This is the upper half of a hollow folding drone arm that holds a motor and a rotor's gear. Datum: floor under the rotor axis, x outward along the arm, y to the nose, z up, in mm.

- Lower half: meets this one at z 25. There its pod is 16.4 across and its beam 9.4 wide. It will match your fastening.
- Motor: 7.0 diameter, on the x axis at z 25, from x -8.8 to -28.8. It gives off about 0.7 W in hover.
- Crown gear: 12.5 across, top at z 27.85. Its hub, 3.4 across, rises to z 28.13 and bears on the upper bush.
- Upper bush: 4.0 outside, 2 long, underside at z 28.2. It takes 0.43 N of thrust. The 1.48 shaft passes through.
- Propeller adapter: starts at z 32.3.
- Hinge post: 4.3 at most, at (-32.8, 1.6), under a lid at z 30.2.
- Two 0.8 leads leave through the root at y -1.5.

Knocks reach 12 N at the rotor, sideways or upward. Make 100,000 a year, for 0 to 40 °C.

Splitting the arm at the motor's axis leaves every seat open to a straight-pull mould, so this half is one ABS moulding with 1.1 mm walls. It is 5.1 mm deep and ends at z 30.1, just under the lid.

Two ribs 0.9 mm thick, and a last one of 2.2 mm at the motor's back end, form saddles bored 0.08 mm under the motor's size, so closing the arm grips the can. Three slots, 1.8 x 4.8 mm, open above it in the propeller's wash, because the motor has no other cooling.

Over the gear the pod rises in a stepped cap to z 32, which clears the adapter. The bush presses into eight flats, 3.92 mm across, that yield more easily than a full round bore. Two bosses beside the gear take 1.2 mm screws from below, and their short spigots locate the lower half. The root has a 4.5 mm bore for the post, a thick collar round it, and a 3 x 1.2 mm window for the leads.

The part in CadQuery (millimetres):

```python
"""Front right upper arm."""

import math
import cadquery as cq

WALL, RIB, INSIDE_R = 1.1, 0.9, 0.4
DRAFT, SKIN_DRAFT, RIB_DRAFT = 1, 2, 0.6
ARM_SCREW = (1.2, 6, 1.0, 1.4)
SIDES = (1, -1)
ROTOR = (56.3, 52)
SWEEP = 13
HINGE = (24, 46.2)
SEAM, ARM_HALF = 25, 5.1
ARM_SIDE, ARM_EDGE, POD_R = 4.7, 0.6, 8.2
BEAM = [(0, ARM_SIDE, 0), (-31.2, ARM_SIDE, 1), (-32.6, 6.2, 2), (-37, 4, 3.6), (-39.4, -ARM_SIDE, 2.8), (0, -ARM_SIDE, 0)]
BULGE, BULGE_R, NIB_ANGLE, NIB = (-7.5, 4.15), 2.35, 11, (0.5, 1.6)
SLOT_X, SLOT_PITCH, SLOT_W, SLOT_L, SLOT_EDGE = -18.3, 4.8, 1.8, 4.8, 0.2
CAP = [(7.6, 29.5), (7.5, 30.9), (6.3, 30.9), (6.2, 31.6), (5.6, 31.6), (5.2, 31.3), (2.9, 31.3), (2.6, 32)]  # radius, height
CAP_ROOM = [(6.6, 28), (6.5, 29.8), (5.2, 29.8), (5, 30.3), (3.2, 30.3), (3.1, 28)]
SADDLE_CRUSH, MOTOR_PLAY = 0.08, 0.2
SADDLE_XS = (-11, -15.7)
SPIGOT = (2.3, 0.6)
HEAD_HOLE = 2.4
POST_D = 4.2
HINGE_PLAY = 0.2
COLLAR = (6.5, 1.2)
LEAD_Y, LEAD_WINDOW = -1.5, (3, 1.2)
MOTOR_D = 7
MOTOR_L = 20
MOTOR_X = -8.8
BUSH = (1.5, 4, 2)  # ISO 2795
BUSH_ZS = (19.6, 28.2)
BUSH_CRUSH = 0.08
SHAFT_D = 1.48


def tan(degrees):
    return math.tan(math.radians(degrees))


def turned(point, degrees):
    c, s = math.cos(math.radians(degrees)), math.sin(math.radians(degrees))
    x, y = point
    return (c * x - s * y, s * x + c * y)


def turns(corners):
    """Each corner with its radius and the directions of the sides that come and go."""
    points = [cq.Vector(c[0], c[1]) for c in corners]
    return [(b, c[2], (b - a).normalized(), (d - b).normalized()) for a, b, d, c in zip(points[-1:] + points, points, points[1:] + points[:1], corners)]


def inset(corners, by):
    """The outline moved inward."""
    hand = math.copysign(1, sum(a[0] * b[1] - a[1] * b[0] for a, b in zip(corners, corners[1:] + corners[:1])))
    moved = []
    for point, r, come, go in turns(corners):
        point = point + cq.Vector(0, 0, hand).cross(come + go) * (by / (1 + come.dot(go)))
        moved.append((point.x, point.y, r and max(r - by * math.copysign(1, hand * come.cross(go).z), 0.15)))
    return moved


def outline(corners, z=0):
    """A wire of straight sides and rounded corners."""
    runs = []
    for point, r, come, go in turns(corners):
        half = math.acos(come.dot(go)) / 2
        run = (point - come * (r * math.tan(half)), point + (go - come).normalized() * (r * (1 / math.cos(half) - 1)), point + go * (r * math.tan(half)))
        runs.append([(p.x, p.y) for p in run])
    path = cq.Workplane("XY", origin=(0, 0, z)).moveTo(*runs[-1][2])
    for start, middle, end in runs:
        path = path.lineTo(*start)
        if start != end:
            path = path.threePointArc(middle, end)
    return path.close().val()


def prism(corners, z0, z1, draft=DRAFT):
    """A drafted pad: the outline lies at z0 and narrows toward z1."""
    narrowed = inset(corners, abs(z1 - z0) * tan(draft))
    return cq.Workplane(obj=cq.Solid.makeLoft([outline(corners, z0), outline(narrowed, z1)], True))


def boss(places, d, z0, z1, draft=RIB_DRAFT):
    """Drafted bosses or cored holes: d across at z0, narrowing toward z1."""
    height = abs(z1 - z0)
    cone = cq.Solid.makeCone(d / 2, d / 2 - height * tan(draft), height, cq.Vector(0, 0, 0), cq.Vector(0, 0, z1 - z0))
    return cq.Workplane("XY", origin=(0, 0, z0)).pushPoints(places).eachpoint(lambda loc: cone.moved(loc), True)


def turn(profile):
    """Revolves a list of (radius, z) about Z."""
    return cq.Workplane("XZ").polyline(profile).close().revolve(360, (0, 0, 0), (0, 1, 0))


BULGES = [(BULGE[0], side * BULGE[1]) for side in SIDES]
HINGE_X, HINGE_Y = turned((HINGE[0] - ROTOR[0], HINGE[1] - ROTOR[1]), -SWEEP)  # in the right arm's frame


def arm_skin():
    """The outside of a right arm's upper half."""
    plan = (
        cq.Sketch()
        .circle(POD_R)
        .face(outline(BEAM))
        .push(BULGES)
        .circle(BULGE_R)
        .reset()
        .clean()
        .vertices(cq.selectors.BoxSelector((-12, -POD_R, -1), (-4, POD_R, 1)))
        .fillet(1)
        .reset()
    )
    x0, x1, y = POD_R - 0.8, POD_R + NIB[0], NIB[1] / 2
    nib = [(*turned(c, NIB_ANGLE), 0.2) for c in [(x0, -y), (x1, -y), (x1, y), (x0, y)]]
    return (
        cq.Workplane("XY", origin=(0, 0, SEAM))
        .placeSketch(plan)
        .extrude(ARM_HALF, taper=SKIN_DRAFT)
        .faces(">Z")
        .edges()
        .fillet(ARM_EDGE)
        .union(prism(nib, SEAM, SEAM + 3, SKIN_DRAFT))
    )


def arm_room():
    """The inside of that half, round its screw bosses, motor saddles and hinge collar."""
    floor = SEAM + ARM_HALF - WALL
    room = (
        prism(inset(BEAM, WALL), SEAM, floor)
        .union(boss([(0, 0)], 2 * (POD_R - WALL), SEAM, floor, DRAFT))
        .faces(">Z")
        .edges()
        .fillet(INSIDE_R)
        .cut(boss(BULGES, HEAD_HOLE + 2 * RIB + 0.1, floor, SEAM))
    )
    saddles = (
        cq.Workplane("XY", origin=(0, 0, SEAM + 1))
        .pushPoints([(x, 0) for x in SADDLE_XS])
        .rect(RIB, 4 * ARM_SIDE)
        .extrude(floor - SEAM - 1)
    )
    # the motor's back stop, and a last saddle that braces the wall where the open arm meets the body
    back = MOTOR_X - MOTOR_L - MOTOR_PLAY
    stop = cq.Workplane("XY", origin=(back - WALL / 2, 0, floor - 1.6)).rect(WALL, 4 * ARM_SIDE).extrude(1.6)
    brace = cq.Workplane("XY", origin=(back + WALL, 0, SEAM + 0.8)).rect(2 * WALL, 4 * ARM_SIDE).extrude(floor - SEAM - 0.8)
    collar = cq.Workplane("XY", origin=(HINGE_X, HINGE_Y, floor - COLLAR[1])).circle(COLLAR[0] / 2).extrude(COLLAR[1])
    motor = (
        cq.Workplane("YZ", origin=(MOTOR_X, 0, SEAM))
        .circle((MOTOR_D - SADDLE_CRUSH) / 2)
        .extrude(-MOTOR_L - MOTOR_PLAY)
    )
    return room.cut(saddles).cut(stop).cut(brace).cut(collar).union(motor)


def bush_seat(mouth):
    """Eight flats that the bush crushes, behind a lead-in."""
    return (
        cq.Workplane("XY", origin=(0, 0, mouth))
        .polygon(8, (BUSH[1] - BUSH_CRUSH) / math.cos(math.pi / 8))
        .extrude(BUSH[2])
        .union(boss([(0, 0)], BUSH[1] + 0.4, mouth, mouth + 0.3, 45))
    )


def upper_arm():
    top = SEAM + ARM_HALF
    part = (
        arm_skin()
        .union(turn([(0, CAP[0][1]), *CAP, (0, CAP[-1][1])]))
        .cut(arm_room())
        .union(boss([(0, 0)], 2 * CAP_ROOM[-1][0] + 0.2, top, BUSH_ZS[1], DRAFT))
        .cut(turn(CAP_ROOM))
        .cut(bush_seat(BUSH_ZS[1]))
    )

    bush_top = BUSH_ZS[1] + BUSH[2]
    part = part.cut(cq.Workplane("XY", origin=(0, 0, bush_top)).circle((BUSH[1] - 1) / 2).extrude(CAP[-1][1] - 1 - bush_top))
    part = part.cut(cq.Workplane("XY", origin=(0, 0, BUSH_ZS[1])).circle((SHAFT_D + 0.5) / 2).extrude(CAP[-1][1] - BUSH_ZS[1]))

    slots = (
        cq.Workplane("XY", origin=(SLOT_X, 0, top))
        .rarray(SLOT_PITCH, 1, 3, 1)
        .slot2D(SLOT_L, SLOT_W, 90)
        .extrude(-WALL)
    )
    reach_x, reach_y = SLOT_PITCH + SLOT_W, SLOT_L / 2 + 0.1
    rims = cq.selectors.BoxSelector(
        (SLOT_X - reach_x, -reach_y, top - 0.05), (SLOT_X + reach_x, reach_y, top + 0.05), boundingbox=True
    )
    part = part.cut(slots).edges(rims).fillet(SLOT_EDGE)

    part = part.union(boss(BULGES, SPIGOT[0], SEAM, SEAM - SPIGOT[1], 5))
    part = part.cut(boss(BULGES, ARM_SCREW[2], SEAM - SPIGOT[1], top - 1))
    part = part.cut(
        cq.Workplane("XY", origin=(HINGE_X, HINGE_Y, SEAM)).circle((POST_D + HINGE_PLAY + 0.1) / 2).extrude(ARM_HALF)
    )
    lead_window = cq.Workplane("XY", origin=(HINGE_X - 5, LEAD_Y, SEAM)).rect(8, LEAD_WINDOW[0]).extrude(LEAD_WINDOW[1])
    return part.cut(lead_window)


result = upper_arm()
```
